Design the cover that keeps grease in and dust out of a small gear pair. Five go into each robot hand, 750 a year.

The gears run under a plate 3 mm thick, whose outline is a slot shape of 6.9 mm radius round two axes 12 mm apart. Both gears are 13 mm across, with teeth from 1 to 3 mm below the plate. On one axis a nut, 5.5 mm across flats, follows, and the screw's end stands 5.1 mm below the plate. On top of the plate, a foot 12.4 mm wide leaves a 0.7 mm rim free along the straight sides.

The fitter must be able to take the cover off and put it back without tools. It carries no load, but works at −20 °C. Keep it shallow, as the palm is crowded.

A shell that snaps on needs no screws in a plate this small. PA12 is tough enough for the hooks, and printing from powder gives hooks and inner ledge without a mould.

The wall is 0.8 mm and follows the plate with 0.2 mm of play. Inside, a narrow ledge rests against the plate's underside, so the cover can't ride up into the gears. It slopes away from the teeth, and its 6.55 mm radius still passes the 6.5 mm gears as the cover goes on. The floor lies 0.5 mm under the teeth. Only the nut and screw end need more depth, so they get a 9 mm dome, with 0.4 mm beyond the screw, and the rest stays shallow.

Two hooks, 3.5 mm wide, reach 0.5 mm over the plate's free rim. Slits of 0.6 mm on both sides run down into the wall, so each hook bends as a longer tongue. But the slits end 2.7 mm below the plate, beside the teeth. Left open, they would let in dust and grit up to 0.6 mm and let grease out, and the cover would miss its main need. So soft silicone, cured before the cover goes on, fills all four slits from their lower end up to the ledge's top, flush with wall and ledge. A hook that bends 0.5 mm at its catch moves only about 0.13 mm there, which silicone in a 0.6 mm slit follows easily.

The hooks also catch 0.2 mm above the plate's top, so the cover can sink that far and open a gap all round between ledge and plate. Fine dust would still enter there. So the fitter smears some of the gears' grease round the ledge's top each time the cover goes on, which fills the gap and needs no tool.

CAD program (CadQuery, mm):

```python
"""Gear cover. z = 0 is the plate's top, so its underside, from which the brief measures, is at z = -3. The nut's axis is x = y = 0, and the other gear's lies at y = -12."""

import cadquery as cq

MODULE = 0.5
TEETH = 24
GEAR_CENTRES = MODULE * TEETH
PLATE_R = 6.9
PLATE_T = 3
COVER_WALL, COVER_FLOOR, COVER_DOME, DOME_D, COVER_PLAY, COVER_LEDGE, LEDGE_TIP, HOOK_CATCH = 0.8, -7.3, -9.3, 9, 0.2, 0.55, 0.3, 0.5


def stadium(radius, z):
    """An outline round both gears."""
    return cq.Workplane("XY", origin=(0, -GEAR_CENTRES / 2, z)).slot2D(GEAR_CENTRES + 2 * radius, 2 * radius, 90)


inner = PLATE_R + COVER_PLAY
room_floor = COVER_FLOOR + COVER_WALL
ledge_z = -PLATE_T - LEDGE_TIP
room = (
    stadium(inner, room_floor)
    .extrude(ledge_z - room_floor)
    .faces("<Z").edges().fillet(COVER_WALL)
    .faces(">Z").edges().chamfer(COVER_LEDGE)  # the ledge slopes away from the teeth
)

dome = cq.Workplane("XY", origin=(0, 0, COVER_DOME)).circle(DOME_D / 2).extrude(COVER_FLOOR - COVER_DOME)
dome_room = cq.Workplane("XY", origin=(0, 0, COVER_DOME + COVER_WALL)).circle(DOME_D / 2 - COVER_WALL).extrude(3)
cover = (
    stadium(inner + COVER_WALL, COVER_FLOOR)
    .extrude(-1.5 - COVER_FLOOR)
    .faces("<Z").edges().fillet(2 * COVER_WALL)
    .union(dome)
    .faces("<Z").edges().fillet(COVER_WALL)
    .cut(stadium(inner, -PLATE_T).extrude(PLATE_T))
    .cut(stadium(inner - COVER_LEDGE, ledge_z).extrude(-ledge_z))  # the ledge lies against the plate, above the gears; its top is greased each time the cover goes on
    .cut(room)
    .cut(dome_room)
)

slit_z = COVER_FLOOR + 2 * COVER_WALL
for way in (1, -1):  # two hooks snap over the gear plate
    hook = [(inner, -1.5), (inner + COVER_WALL, -1.5), (inner + COVER_WALL, 2), (inner, 2), (PLATE_R - HOOK_CATCH, 0.6), (PLATE_R - HOOK_CATCH, COVER_PLAY), (inner, COVER_PLAY)]
    cover = cover.union(
        cq.Workplane("XZ", origin=(0, -5, 0)).polyline([(way * x, z) for x, z in hook]).close().extrude(3.5)
    )
    for y in (-9.1, -5):  # slits, filled with soft silicone up to the ledge's top, flush with wall and ledge
        cover = cover.cut(
            cq.Workplane("XY", origin=(way * inner, y, slit_z)).box(2, 0.6, -slit_z, centered=(True, False, False))
        )

result = cover
```
